The drives under a cleanroom robot's second arm need an airtight cover. Datum: underside of the arm's plate, on the elbow axis; x points away from the tool.

1. Plate: Ø144 at the elbow, 89 wide, waist radius 50, round end centred at x -258. M4 threads at (-62, ±41), (-190, ±32).
2. A foam strip, 2 x 1.5, lies under the plate's edge; squeeze it to 1.0.
3. Elbow motor: 60 square, 101 deep, on the axis; plugs and leads beside it.
4. Roll motor: 40 square, 97 deep, at x -100.
5. Belt drive: 38 deep from x -250 to -158, 79 wide at x -250.
6. Tool shaft at x -250: a Ø38 collar on it passes down through the cover. A bellows ring, Ø69, sits below at z -83, on four M3 on Ø51 at 45°.
7. Removed downward. Inside pressure 10 mbar below the room's.
8. 400 a year.

Following the drives closely keeps the arm slim, and only a moulding does that in one smooth piece. It is ABS with 2.5 mm walls. The rim's outside starts 3.5 mm below the plate, which leaves the ledge 2.5 mm thick too. Started 6 mm below, rim and ledge would form a solid band 4.9 mm thick and 5 mm high all round, which would sink and warp as it cools.

A bowl of Ø143, 125 deep, takes the elbow motor with the leads beside it, and leaves 21.5 mm free underneath. A hump beside it clears the roll motor by 1.5 mm. A shallow tray covers the belts and ends in a snout with a Ø44 hole, 3 mm clear of the collar all round. The bowl has 5° of draft, tray and snout 2°.

The rim stands 1.5 mm up round the plate with 0.3 mm play. Inside it, a ledge 1 mm below the plate carries the foam. Four screw bosses bear on the plate itself, so they and not the fitter set the squeeze at a third. The pair beside the bowl are long, and their screws sit in slots open to the side; the other two sit in deep round pockets. All are reached from below.

CAD program (CadQuery, mm):

```python
"""Lower cover, the way up that it hangs. Heights count from the robot's foot: the brief's datum, the plate's underside, lies at z = 258."""

import math
import cadquery as cq

CLEAR = {3: 3.4, 4: 4.5, 5: 5.5, 6: 6.6, 8: 9, 10: 11}


def tan(degrees):
    return math.tan(math.radians(degrees))


def polar(radius, angles):
    return [(radius * math.cos(math.radians(a)), radius * math.sin(math.radians(a))) for a in angles]


def circle(diameter, count, start=0):
    return polar(diameter / 2, [start + 360 * k / count for k in range(count)])


def pairs(*points):
    return [(x, side * y) for x, y in points for side in (1, -1)]


ARM_2 = 250
SEAL_GAP = 1
WALL = 2.5  # of the moulding
PLATE_LOW = 258
PLATE_W = 89
PLATE_D = 144
NOSE_X = -258
WAIST_R = 50
LIP_TOP, LIP_LOW, LIP_PLAY = 259.5, 254.5, 0.3  # lower cover; the ledge over LIP_LOW is as thick as the walls
TRAY_DRAFT, TRAY_FLOOR = 2, [(-320, 216), (-170, 216, 40), (-84, 191, 80), (0, 191)]
BOWL_D, BOWL_LOW, BOWL_DRAFT, BOWL_R = 143, 133, 5, 10
HUMP_W, HUMP_LOW, HUMP_FRONT, HUMP_R, HUMP_BLEND = 58, 157, (-128, -143), 8, 8
SNOUT_D, SNOUT_LOW, SNOUT_HOLE = 79, 175, 44
SIDE_SCREWS, SIDE_SLOT_W, SIDE_SLOT_TOP = pairs((-62, 41)), 14, 234
TRAY_SCREWS, TRAY_SEAT, SNOUT_SCREWS = pairs((-190, 32)), 255, circle(51, 4, 45)


def figure(corners, plane="XY", origin=(0, 0, 0)):
    """A closed outline; a third number rounds its corner."""
    clockwise = sum(a[0] * b[1] - b[0] * a[1] for a, b in zip(corners, corners[1:] + corners[:1])) < 0
    points = [c[:2] for c in (corners[::-1] if clockwise else corners)]
    sketch = cq.Sketch().polygon(points + points[:1])
    for x, y, radius in (c for c in corners if len(c) > 2):
        sketch = sketch.reset().vertices(cq.selectors.NearestToPointSelector((x, y, 0))).fillet(radius)
    return cq.Workplane(plane, origin=origin).placeSketch(sketch.reset())


def level(z):
    return cq.Workplane("XY", origin=(0, 0, z))


def rise(outline, z, height, taper=0, grow=0):
    """Carries a level outline up or down; a taper narrows it on the way."""
    start = outline(z, grow)
    end = outline(z + height, grow - abs(height) * tan(taper))
    return cq.Workplane(obj=cq.Solid.makeLoft([start.val(), end.val()], True))


def turn(corners, x=0):
    """Revolves (radius, height) corners about an upright axis."""
    return figure(corners, "XZ", (x, 0, 0)).revolve(360, (0, 0, 0), (0, 1, 0))


def round_bar(d, low, high, points=((0, 0),)):
    return level(low).pushPoints(points).circle(d / 2).extrude(high - low)


def across(corners, reach=110):
    """A side outline drawn right across the product."""
    return figure(corners, "XZ", (0, reach, 0)).extrude(2 * reach)


def below(line, shift=0):
    return across([(x, z + shift, *r) for x, z, *r in line] + [(line[-1][0], -50), (line[0][0], -50)])


def bullet(centre, radius, waist, blend, tail, z, grow=0):
    """A round nose toward -x and straight sides, which spread from the blended waist to the tail."""
    lean = math.atan2(tail[1] - radius, tail[0] - waist)
    side, end, blend = radius + grow, tail[0] + grow, blend - grow
    waist -= grow * math.tan(lean / 2)
    reach = blend * math.tan(lean / 2)
    x1 = waist - reach
    x2, y2 = waist + reach * math.cos(lean), side + reach * math.sin(lean)
    y3 = side + (end - waist) * math.tan(lean)
    return (
        level(z)
        .moveTo(centre, side)
        .lineTo(x1, side)
        .tangentArcPoint((x2, y2), relative=False)
        .lineTo(end, y3)
        .lineTo(end, -y3)
        .lineTo(x2, -y2)
        .tangentArcPoint((x1, -side), relative=False)
        .lineTo(centre, -side)
        .threePointArc((centre - side, 0), (centre, side))
        .close()
    )


def tapered_bar(d, low, high, points, draft=1):
    """A boss or pocket with draft: d at its foot, narrowing upward."""
    cone = cq.Solid.makeCone(d / 2, d / 2 - (high - low) * tan(draft), high - low)
    return level(low).pushPoints(points).eachpoint(lambda loc: cone.moved(loc), True)


def plate_outline(z, grow=0):
    """A disc about the origin with a round-ended bar out to NOSE_X, blended at the waist."""
    radius, side, blend = PLATE_D / 2 + grow, PLATE_W / 2 + grow, WAIST_R - grow
    waist = -math.sqrt((radius + blend) ** 2 - (side + blend) ** 2)
    x = waist * radius / (radius + blend)
    y = (side + blend) * radius / (radius + blend)
    return (
        level(z)
        .moveTo(NOSE_X, side)
        .lineTo(waist, side)
        .tangentArcPoint((x, y), relative=False)
        .threePointArc((radius, 0), (x, -y))
        .tangentArcPoint((waist, -side), relative=False)
        .lineTo(NOSE_X, -side)
        .threePointArc((NOSE_X - side, 0), (NOSE_X, side))
        .close()
    )


def lower_body(inset=0):
    """The lower cover's outside under its lip or, with an inset, the room in it."""
    side, top, soft = PLATE_W / 2 - 0.3 - inset, LIP_LOW + 1, 3 - inset
    floor = TRAY_FLOOR[0][1]

    def tray_outline(z, grow):
        return bullet(NOSE_X, side, -65 + 0.3 * inset, 42 + inset, (-36, 59.5 - 1.2 * inset), z, grow)

    tray = rise(tray_outline, top, -70, TRAY_DRAFT).cut(below(TRAY_FLOOR, inset))
    tray = tray.edges().filter(lambda e: e.BoundingBox().zmax < floor + inset + 1 and e.BoundingBox().xlen > 1).fillet(soft)

    half, high = HUMP_W / 2 + 1.5 - inset, floor + 6
    foot = half - 70 * tan(1.5)
    hump = (
        cq.Workplane("YZ", origin=(-160, 0, 0))
        .polyline([(-half, high), (-foot, high - 70), (foot, high - 70), (half, high)])
        .close()
        .extrude(140)
        .intersect(across([(HUMP_FRONT[0] + inset, HUMP_LOW + inset), (0, HUMP_LOW + inset), (0, 230), (HUMP_FRONT[1] + inset, 230)]))
    )
    hump = hump.edges().filter(lambda e: e.Center().z < 210 and e.Center().x < -30).fillet(HUMP_R - inset)

    rim, low = BOWL_D / 2 - inset, BOWL_LOW + inset
    body = turn([(0, top), (rim, top), (rim - (top - low) * tan(BOWL_DRAFT), low, BOWL_R - inset), (0, low)]).union(hump)
    # the seam where the hump meets the bowl
    body = body.edges().filter(lambda e: -75 < e.Center().x < -45 and e.Center().z < floor).fillet(HUMP_BLEND + inset)
    body = body.union(tray)
    rim, low = SNOUT_D / 2 - inset, SNOUT_LOW + inset
    return body.union(turn([(0, 222), (rim, 222), (rim - (222 - low) * tan(2), low, soft), (0, low)], -ARM_2))


def side_slot(side, z, grow=0):
    x, y = SIDE_SCREWS[0]
    half, end, soft = SIDE_SLOT_W / 2 + grow, y - 5 - grow, 1.5 + grow
    return (
        level(z)
        .moveTo(x - half, side * 75)
        .lineTo(x - half, side * (end + soft))
        .tangentArcPoint((x - half + soft, side * end), relative=False)
        .lineTo(x + half - soft, side * end)
        .tangentArcPoint((x + half, side * (end + soft)), relative=False)
        .lineTo(x + half, side * 75)
        .close()
    )


def lower_outside():
    cover = lower_body().union(rise(plate_outline, LIP_TOP, LIP_LOW - LIP_TOP, 1, LIP_PLAY + WALL - 0.3))
    for side in (1, -1):
        cover = cover.cut(rise(lambda z, grow: side_slot(side, z, grow), SIDE_SLOT_TOP, BOWL_LOW - SIDE_SLOT_TOP, -1))
    return (
        cover.cut(tapered_bar(9.6, TRAY_FLOOR[0][1] - 1, TRAY_SEAT, TRAY_SCREWS))
        .cut(round_bar(CLEAR[4], SIDE_SLOT_TOP - 1, LIP_TOP, SIDE_SCREWS + TRAY_SCREWS))
        .cut(round_bar(SNOUT_HOLE, SNOUT_LOW, SNOUT_LOW + WALL + 1, [(-ARM_2, 0)]))
        .cut(round_bar(CLEAR[3], SNOUT_LOW, SNOUT_LOW + WALL + 1, [(x - ARM_2, y) for x, y in SNOUT_SCREWS]))
    )


def lower_room():
    ledge = PLATE_LOW - SEAL_GAP
    room = lower_body(WALL).union(rise(plate_outline, ledge, LIP_LOW + 1 - ledge, 1, -WALL + 0.1))
    for side in (1, -1):
        room = room.cut(rise(lambda z, grow: side_slot(side, z, grow), SIDE_SLOT_TOP + WALL, BOWL_LOW - SIDE_SLOT_TOP, -1, WALL))
    return (
        room.cut(tapered_bar(9.5, SIDE_SLOT_TOP, ledge, SIDE_SCREWS))
        .union(plate_outline(ledge, LIP_PLAY).extrude(LIP_TOP - ledge))
        .cut(round_bar(7, ledge, PLATE_LOW, SIDE_SCREWS))  # the bosses bear on the plate, and so set the seal's squeeze
        .cut(tapered_bar(14, TRAY_FLOOR[0][1], PLATE_LOW, TRAY_SCREWS))
    )


result = lower_outside().cut(lower_room())
```
